The wing slides onto the body, and this rib closes its inner end. y is aft of the nose, z up from the wing's parting plane.

The chord runs from y = 280 to 749. Skins' inner faces: z +16/−12 at 5% of chord, +30/−18 at 30%, +26/−17 at 50%, +16/−13 at 70%, +6/−6 at 90%.

The rib holds:
- a tube socket, 27 mm outside, at y 516, z 5
- 8 mm torsion pins at y 330, z 4 and y 634, z 1
- an 8 mm lock pin at y 486, z 5
- a plug, 36 x 12 mm, at y 372, z 5
- the main spar's tenon, 6 mm thick and 28 high, at y 419, z 6, crossing 27.3° off square.

At 3 g the socket presses with 320 N. In hover each torsion pin sees up to 125 N. Dry, −10 to 40 °C; 120 a year, both hands.

Everything here passes through one flat plane, so a laser-cut plywood plate does the job, and the cutter places all the holes in one setting. The same plate serves both wings.

I use 4 mm. The socket then bears with 320 / (27 x 4) = 3 MPa and a pin with 125 / (8 x 4) = 4 MPa, both modest for birch.

The outline lies 0.15 mm inside the skins, for glue. It stops 4 mm behind the leading edge and 14 mm ahead of the trailing edge, where the wing gets too thin to hold a useful web. Pin holes are 8.1 mm and the socket's is 27.2 mm, so the fittings can be set true while the glue is wet.

The spar enters at a slant, so its slot must be 6 / cos 27.3° + 4 x tan 27.3° = 8.8 mm wide, plus 0.2 mm of play. Two windows, 30 and 60 mm long, save weight and leave 8 mm above and below.

CAD program (CadQuery, mm):

```python
"""Root rib."""

import math
import cadquery as cq

UP, DOWN = 1, -1
BOND = 0.15  # glue line under the skins
RIM = 0.08  # half the glue line between an upper and a lower skin
ROOT, TIP = 270, 1361
ROOT_GAP = 0.2
ROOT_LEAD, ROOT_TRAIL = 279, 748
LEAD_SWEEP, TRAIL_SWEEP = 29, 19.3
THICKNESS, REFLEX, REFLEX_AT = 0.10, 0.115, 0.84  # reflexed section of 10 %
ROOT_PLY = 4
SPAR_PLY = 6
PLAY = 0.1
JOINER_Y = 516
JOINER_Z = 5
SOCKET_D = 27
SPAR_ROOT, SPAR_TIP = 418, 982
ROOT_TENON = 28
ROOT_PINS = [(330, 4), (634, 1)]  # y, z
PIN_D = 8
PLUG_Y, PLUG_Z, PLUG_W, PLUG_H = 372, 5, 36, 12
LOCK_Y = 486
LOCK_Z = 5


def tan(degrees):
    return math.tan(math.radians(degrees))


def lead(x):
    return ROOT_LEAD + (x - ROOT) * tan(LEAD_SWEEP)


def trail(x):
    return ROOT_TRAIL + (x - ROOT) * tan(TRAIL_SWEEP)


def naca(s):
    """Half the thickness of a NACA four-digit section of unit thickness, at the share s of its chord."""
    return 5 * (0.2969 * s**0.5 - 0.126 * s - 0.3516 * s**2 + 0.2843 * s**3 - 0.1036 * s**4)


def height(x, y, side):
    """How far the inner face of the skin lies above (UP) or below (DOWN) the parting plane."""
    chord = trail(x) - lead(x)
    s = (y - lead(x)) / chord
    return chord * (THICKNESS * naca(s) + side * REFLEX * s * (1 - s) * (REFLEX_AT - s) + 0.004 * s * math.sqrt(1 - s))


def skin_normal(x, y, side):
    """The outward normal of the skin at x, y."""
    h = lambda dx, dy: height(x + dx, y + dy, side)
    return cq.Vector(h(-0.5, 0) - h(0.5, 0), h(0, -0.5) - h(0, 0.5), side).normalized()


def spar_y(x):
    return SPAR_ROOT + (SPAR_TIP - SPAR_ROOT) * (x - ROOT) / (TIP - ROOT)


class Web:
    """An upright plate from a to b in plan. Flat, its x runs from a and its y is the aircraft's z."""

    def __init__(self, a, b, thick):
        self.a, self.thick = cq.Vector(*a, 0), thick
        span = cq.Vector(*b, 0) - self.a
        self.length, self.way = span.Length, span.normalized()

    def spot(self, u):
        return self.a + self.way * u

    def along(self, y):
        return (y - self.a.y) / self.way.y

    def crossing(self, other):
        return (other.a - self.a).cross(other.way).z / self.way.cross(other.way).z

    def lap(self, other):
        """The width of a slot that lets the other web through."""
        return lap_width(self.thick, other.thick, abs(90 - math.degrees(self.way.getAngle(other.way))))

    def edge(self, u, side):
        across = cq.Vector(-self.way.y, self.way.x, 0) * (self.thick / 2)
        faces = [self.spot(u) + across, self.spot(u) - across]
        return side * min(RIM + height(p.x, p.y, side) - BOND / abs(skin_normal(p.x, p.y, side).z) for p in faces)

    def middle(self, u):
        return round((self.edge(u, UP) + self.edge(u, DOWN)) / 2, 1)

    def plate(self):
        places = [self.length * (1 - math.cos(math.pi * k / 30)) / 2 for k in range(31)]
        upper = [(u, self.edge(u, UP)) for u in places]
        lower = [(u, self.edge(u, DOWN)) for u in places]
        return (
            cq.Workplane("XY", origin=(0, 0, -self.thick / 2))
            .moveTo(*lower[0])
            .spline(lower[1:], includeCurrent=True)
            .lineTo(*upper[-1])
            .spline(upper[-2::-1], includeCurrent=True)
            .close()
            .extrude(self.thick)
        )

    def window(self, u, length, land=6):
        """A lightening hole that leaves a land above and below."""
        ends = (u - length / 2, u + length / 2)
        top, bottom = min(self.edge(e, UP) for e in ends) - land, max(self.edge(e, DOWN) for e in ends) + land
        high = math.floor(top - bottom)
        return self.opening(u, round((top + bottom) / 2, 1), length, high, min(length, high, 30) / 2 - 0.5)

    def opening(self, u, z, length, high, radius):
        """A cutter for a hole with rounded corners."""
        return cq.Workplane("XY").box(length, high, 2 * self.thick).edges("|Z").fillet(radius).translate((u, z, 0))


def chordwise(x, thick, front=8, back=30):
    return Web((x, lead(x) + front), (x, trail(x) - back), thick)


def lap_width(thick, other, skew):
    return other / math.cos(math.radians(skew)) + thick * tan(skew) + 2 * PLAY


ROOT_RIB = chordwise(ROOT + ROOT_GAP + ROOT_PLY / 2, ROOT_PLY, 4, 14)
MAIN_SPAR = Web(*[(x, spar_y(x)) for x in (ROOT + ROOT_GAP + ROOT_PLY + 1.5, TIP - ROOT_PLY - 1.5)], SPAR_PLY)


def tenon_slot(rib, spar, high):
    """In a rib, for the tenon on the root end of a spar."""
    return (
        cq.Workplane("XY")
        .box(rib.lap(spar), high + 2 * PLAY, 2 * rib.thick)
        .translate((rib.crossing(spar), spar.middle(0), 0))
    )


web = ROOT_RIB
rib = (
    web.plate()
    .pushPoints([(web.along(y), z) for y, z in ROOT_PINS + [(LOCK_Y, LOCK_Z)]])
    .circle((PIN_D + PLAY) / 2)
    .cutBlind(web.thick)
    .pushPoints([(web.along(JOINER_Y), JOINER_Z)])
    .circle(SOCKET_D / 2 + PLAY)
    .cutBlind(web.thick)
    .cut(web.opening(web.along(PLUG_Y), PLUG_Z, PLUG_W + 2 * PLAY, PLUG_H + 2 * PLAY, 2))
    .cut(tenon_slot(web, MAIN_SPAR, ROOT_TENON))
)
for y, length in ((455, 30), (578, 60)):
    rib = rib.cut(web.window(web.along(y), length, 8))

result = rib
```
